This cover closes the belt drive in the left cheek of a welding arm's shoulder. We need 1,500 a year.

Take the shoulder joint's axis as the origin, x up, y forward, and z outward from the cheek's milled rim. The rim is 5 mm wide. Its outer edge follows a 77 mm radius about the origin and a 73 mm radius about (-125, -69). A straight tangent joins them at the rear, and a hollow 40 mm radius about (-118, 48) at the front, with a straight tangent to each: 50 mm long to the 77 mm arc, 31 mm to the 73 mm arc.

M4 holes, tapped 9 mm deep in 11 mm bosses level with the rim, lie at (61, -35), (-35, 61), (-167, -18) and (-137, -134). The large pulley turns about the origin, the small one about (-124, -79). Their highest points stand at z 16.2.

The cover carries only itself, but hire units get knocked in transport. It must keep out welding dust and come off with ordinary tools.

The outline has a hollow side and the cover must take knocks, so I mould it in ABS. A folded sheet would need a welded, curved wall. Moulded white, it needs no paint.

The drive reaches 16.2 mm. I make the cover 20 mm high with a 2.5 mm skin, which leaves 17.5 mm inside and 1.3 mm over the highest screw heads. The walls lean in by 2° to leave the mould. The outer edge is rounded to 9 mm and the inner to 6.5 mm, so the skin keeps its thickness round the corner. The screw wells break out through this rounding, though, and leave an outer lip of about 40° that can chip: their mouths, still sharp in the model, must be rounded to 0.5 mm before the mould is cut.

At each M4 hole a hollow post comes down to the rim. The screw head sits in an 8.2 mm well on a 2.5 mm floor, right against the metal. Once the posts stand on the metal, further tightening therefore squeezes only that floor and doesn't bend the roof. An M4 x 10 screw leaves 7.5 mm in the casting, within the 9 mm of thread.

Lying dry on the casting, the cover would let welding dust in: with up to 220 mm between screws a moulded rim can bow by a few tenths of a millimetre. So the wall ends 1 mm short of the casting, and squeezes a soft closed-cell foam strip, 3 mm wide and 2 mm thick, to half its thickness. The strip is stuck to the casting's rim, flush with the outer edge. Over their lowest 1 mm the posts keep 3.5 mm back from that edge, so the strip runs past them in one piece, 0.75 m long. Its ends butt together beside a post, where the squeeze is surest.

The strip stays squeezed by 0.4 mm even if the rim is moulded with a bow of 0.3 mm. At that squeeze soft foam presses with about 0.025 N/mm², or 0.06 N on each millimetre of the 2.5 mm wall. Over 220 mm this bows the wall and the roof beside it (about 3,000 mm⁴, ABS at 2,200 N/mm²) by another 0.3 mm, even if they hinge at the screws.

CAD program (build123d, mm):

```python
"""Left shoulder cover. The shoulder joint's axis (J2) stands at x = 490, y = 100; the cheek's rim lies on z = 0."""

import math
from types import SimpleNamespace as Sizes
from build123d import *

J2_HEIGHT = 490
J2_OFFSET = 100
J2_AT = (J2_HEIGHT, J2_OFFSET)
DRAFT = 1.2
COVER_DRAFT = 2
CLEARANCE = {2: 2.4, 3: 3.4, 4: 4.5, 5: 5.5, 6: 6.6, 8: 9}
CAP_HEAD = {2: (3.8, 1.5), 3: (5.5, 2.5), 4: (7, 3), 5: (8.5, 4), 6: (10, 5), 8: (13, 6)}  # ISO 4762: across, key
FORK = Sizes(inner=84, floor=90, seat=94, rim=108, cover=20, edge=9, skin=2.5, screw=4, gap=2)
SHOULDER_HUB, SHOULDER_BELLY, SHOULDER_WAIST = 77, (365, 31, 73), (372, 148, -40)  # radius at J2; x, y, radius
SEAL = Sizes(gap=1, wide=3.5)  # room for a foam strip 3 wide and 2 thick, squeezed to half on the casting's rim
CUT = Mode.SUBTRACT


def slope(degrees):
    return math.tan(math.radians(degrees))


def polar(r, degrees, about=(0, 0)):
    return about[0] + r * math.cos(math.radians(degrees)), about[1] + r * math.sin(math.radians(degrees))


def heading(a, b):
    return math.degrees(math.atan2(b[1] - a[1], b[0] - a[0]))


def level(axis, at=0):
    """The plane across an axis. Its x and y are: across X, y and z; across Y, z and x; across Z, x and y."""
    return {"X": Plane.YZ, "Y": Plane.ZX, "Z": Plane.XY}[axis[-1]].offset(at)


def turned(profile, axis="Z", at=(0, 0), mode=Mode.ADD):
    """Revolves a closed profile of (diameter, place along the axis)."""
    frame = Plane(level(axis) * Pos(*at))
    return revolve(frame * Face(Wire.make_polygon([(d / 2, 0, z) for d, z in profile])), Axis(frame.origin, frame.z_dir), mode=mode)


def outline(circles, grow=0):
    """Arcs (x, y, radius), anticlockwise, joined by their tangents; a negative radius is hollow."""
    arcs = [((x, y), r + grow) for x, y, r in circles]
    pairs = list(zip(arcs, arcs[1:] + arcs[:1]))
    normals = [heading(a, b) - math.degrees(math.acos((p - q) / math.dist(a, b))) for (a, p), (b, q) in pairs]
    edges = []
    for k, ((a, p), (b, q)) in enumerate(pairs):
        come, go = normals[k - 1], normals[k]
        turn = (go - come) % 360 if p > 0 else -((come - go) % 360)
        edges += [Edge.make_three_point_arc(polar(p, come, a), polar(p, come + turn / 2, a), polar(p, go, a)), Edge.make_line(polar(p, go, a), polar(q, go, b))]
    return Face(Wire(edges))


def drafted(circles, levels, true_at, grow=0, draft=DRAFT, axis="Z", mode=Mode.ADD):
    """An outline that has its size at true_at, and narrows away from the parting at 0."""
    return loft([level(axis, z) * outline(circles, grow + (abs(true_at) - abs(z)) * slope(draft)) for z in levels], ruled=True, mode=mode)


SHOULDER_OUTLINE = [SHOULDER_BELLY, (*J2_AT, SHOULDER_HUB), SHOULDER_WAIST]
SHOULDER_SCREWS = [polar(SHOULDER_HUB - 7, a, J2_AT) for a in (-30, 120)] + [polar(SHOULDER_BELLY[2] - 7, a, SHOULDER_BELLY) for a in (130, 260)]
circles = SHOULDER_OUTLINE
high = FORK.cover
edge = FORK.edge
skin = FORK.skin
screws = SHOULDER_SCREWS
m = FORK.screw

well = CAP_HEAD[m][0] + 1.2
with BuildPart() as room:
    drafted(circles, (0, high - skin), 0, -skin, COVER_DRAFT)
    fillet(room.edges().group_by(Axis.Z)[-1], edge - skin)
    for spot in screws:
        turned([(0, 0), (well + 1.6 * skin, 0), (well + 1.6 * skin + 1, high), (0, high)], at=spot, mode=CUT)
with BuildPart() as seal:  # runs on outside the screws, whose posts still stand on the casting
    drafted(circles, (0, SEAL.gap), 0, 1)
    drafted(circles, (0, SEAL.gap), 0, -SEAL.wide, -COVER_DRAFT, mode=CUT)
with BuildPart() as shell:
    drafted(circles, (0, high), 0, 0, COVER_DRAFT)
    fillet(shell.edges().group_by(Axis.Z)[-1], edge)
    add(room.part, mode=CUT)
    add(seal.part, mode=CUT)
    for spot in screws:
        turned([(0, 0), (CLEARANCE[m], 0), (CLEARANCE[m], skin), (well, skin), (well + 0.6, high), (0, high)], at=spot, mode=CUT)

result = shell.part
```
